- Closes a drone's centre frame from below; carries four legs and a battery bay.
- Datum: centreline x = 0, nose toward +y.
- Beams, 33 mm wide, lie on top: centred at x = ±196, y = −45 and y = 318. M5 screws at (±110, −45), (±110, 318), (±196; 24, 44, 145, 165). Those at x = ±196 also clamp the lifting frame's four tabs, 40 mm wide, under the plate; its pull goes through them to the side beams.
- Bay: also M5 at (±110, 128). Its 334 x 134 mm pack, corners 24 mm, passes through at (0, 47).
- Leg flanges, about 68 x 78 mm (rear) and 57 x 78 mm (front), underneath at (±210, −48) and (±210, 238). Each has four M5 threads on 26 x 60 mm; the 26 mm side points 109° (rear) and 33° (front) from +x, mirrored on the left.
- M5 insulators: (0, 181), (0, 251). Power leads pass at (±132, 216), 12 mm grommets at (±70, 150).
- Hard landing: 740 N a leg. Wet, fertiliser.
- 20,000 a year.

It is a flat piece with many holes, so I blank and pierce it in one stroke from 6061-T6 sheet and powder-coat it.

The legs' screws decide the thickness. Some of them lie under the side beams, so their heads must be flush. An M5 countersink is 2.9 mm deep, and 4.76 mm sheet leaves 1.9 mm of straight hole below it. These sixteen holes are drilled and countersunk after blanking.

The pack's window is 336 x 136 mm, 1 mm clear all round. Strips of about 50 mm remain beside it and 46 mm behind it, to tie the frame together. The outline is drawn in to x = ±218 between the legs, since nothing is fastened further out there, and widens to back their flanges. Its two slanting rear edges lie 12 mm outside the frame's corners above. Were they flush with those, the rear flanges would reach about 11 mm past them, and the nearest countersink would leave only 2 mm of metal; as it is, the plate backs the flanges whole and leaves 14 mm there. Two windows of 64 x 44 mm pass the power leads.

The part in CadQuery (millimetres):

```python
"""Belly plate."""

import math
import cadquery as cq

ROTOR_XY = 824
REAR_SWEEP = 51  # rear arms, behind the cross axis; each front arm stands square to its rear arm
ROOT_S = 960
FRAME_X = 196
FRAME_REAR = -45
FRAME_Z = 662
BELLY_T = 4.76
BELLY_WINDOW_X = 132
BELLY_HOLE = (70, 150)
BUS_Y = 216
BUS_SCREW_Y = 35
PACK_Y = 47
PACK_SIZE = (334, 134)
PACK_R = 24
BAY_SCREW_X = 110
BAY_FRONT_Y = 128
GEAR_X = 356
GEAR_LEAN = 13
FOOT_Z = 24
KNEE_Z = 92
LEG_TOP_Y, FOOT_Y = {"rear": -48, "front": 238}, {"rear": -420, "front": 322}
LEG_SCREWS = [(u, v) for u in (-13, 13) for v in (-30, 30)]
HANGER_Y = (34, 155)
HANGER_SCREW_PITCH = 20
SINK_D = 11.2  # ISO 10642 M5
CLEAR = {3: 3.4, 4: 4.5, 5: 5.5, 6: 6.6, 8: 9}
SIDES = (1, -1)


def sin(angle):
    return math.sin(math.radians(angle))


def cos(angle):
    return math.cos(math.radians(angle))


def tan(angle):
    return math.tan(math.radians(angle))


def polar(r, angle):
    return cq.Vector(r * cos(angle), r * sin(angle))


def both_sides(half):
    """A whole outline from its right half."""
    return [*half, *[(-p[0], *p[1:]) for p in reversed(half)]]


FRONT_ROOT_S = (ROTOR_XY - FRAME_X - (FRAME_REAR + ROTOR_XY - ROOT_S * sin(REAR_SWEEP))) / sin(REAR_SWEEP)
ROOT_FACE = cq.Vector(ROTOR_XY - FRAME_X, -ROTOR_XY - FRAME_REAR) - polar(ROOT_S, -REAR_SWEEP)  # from where two beams' centre lines cross
FRAME_FRONT = ROTOR_XY - FRONT_ROOT_S * cos(REAR_SWEEP) - ROOT_FACE.x
BELLY_Z = FRAME_Z - BELLY_T
HANGER_SCREW_Y = [y + s * HANGER_SCREW_PITCH / 2 for y in HANGER_Y for s in SIDES]


def gear_point(side, y, z):
    return cq.Vector(side * (GEAR_X - (z - FOOT_Z) * tan(GEAR_LEAN)), y, z)


def leg_line(side, end):
    """Where a leg meets the belly, and the way up along it."""
    top = gear_point(side, LEG_TOP_Y[end], BELLY_Z)
    return top, (top - gear_point(side, FOOT_Y[end], KNEE_Z)).normalized()


def leg_flange(side, end):
    """The workplane of a leg's screws, on top of the plate."""
    top, up = leg_line(side, end)
    return cq.Workplane(cq.Plane(origin=(top.x, top.y, BELLY_T), xDir=(up.x, up.y, 0), normal=(0, 0, 1)))


BELLY_OUTLINE = both_sides([(150, -67, 12), (194, -114, 7), (262, -60, 7), (243, -8, 12), (218, 12, 12), (218, 182, 12), (252, 212, 12), (256, 308, 7), (201, 376, 7), (150, 340, 12)])  # the slanting rear edges lie far enough out to back the leg flanges
BAY_SCREWS = [(s * BAY_SCREW_X, y) for y in (FRAME_REAR, BAY_FRONT_Y) for s in SIDES]
FRONT_BEAM_SCREWS = [(s * BAY_SCREW_X, FRAME_FRONT) for s in SIDES]
HANGER_SCREWS = [(s * FRAME_X, y) for s in SIDES for y in HANGER_SCREW_Y]
BUS_SCREWS = [(0, BUS_Y + s * BUS_SCREW_Y) for s in SIDES]
BELLY_PUNCHED = {CLEAR[5]: BAY_SCREWS + FRONT_BEAM_SCREWS + HANGER_SCREWS + BUS_SCREWS, 12: [(s * BELLY_HOLE[0], BELLY_HOLE[1]) for s in SIDES]}
BELLY_WINDOWS = [(PACK_SIZE[0] + 2, PACK_SIZE[1] + 2, PACK_R, (0, PACK_Y)), *[(64, 44, 10, (s * BELLY_WINDOW_X, BUS_Y)) for s in SIDES]]

# the workplane is the top of the plate
plate = (
    cq.Workplane("XY", origin=(0, 0, BELLY_T))
    .polyline([(x, y) for x, y, r in BELLY_OUTLINE])
    .close()
    .extrude(-BELLY_T)
)
for x, y, r in BELLY_OUTLINE:
    plate = plate.edges(cq.selectors.NearestToPointSelector((x, y, BELLY_T / 2))).fillet(r)

for d, centres in BELLY_PUNCHED.items():
    plate = plate.pushPoints(centres).hole(d)

for w, h, r, centre in BELLY_WINDOWS:
    window = cq.Workplane("XY").box(w, h, 3 * BELLY_T).edges("|Z").fillet(r)
    plate = plate.cut(window.translate((*centre, 0)))

for side in SIDES:
    for end in FOOT_Y:
        plate = plate.copyWorkplane(leg_flange(side, end)).pushPoints(LEG_SCREWS).cskHole(CLEAR[5], SINK_D, 90)

result = plate
```
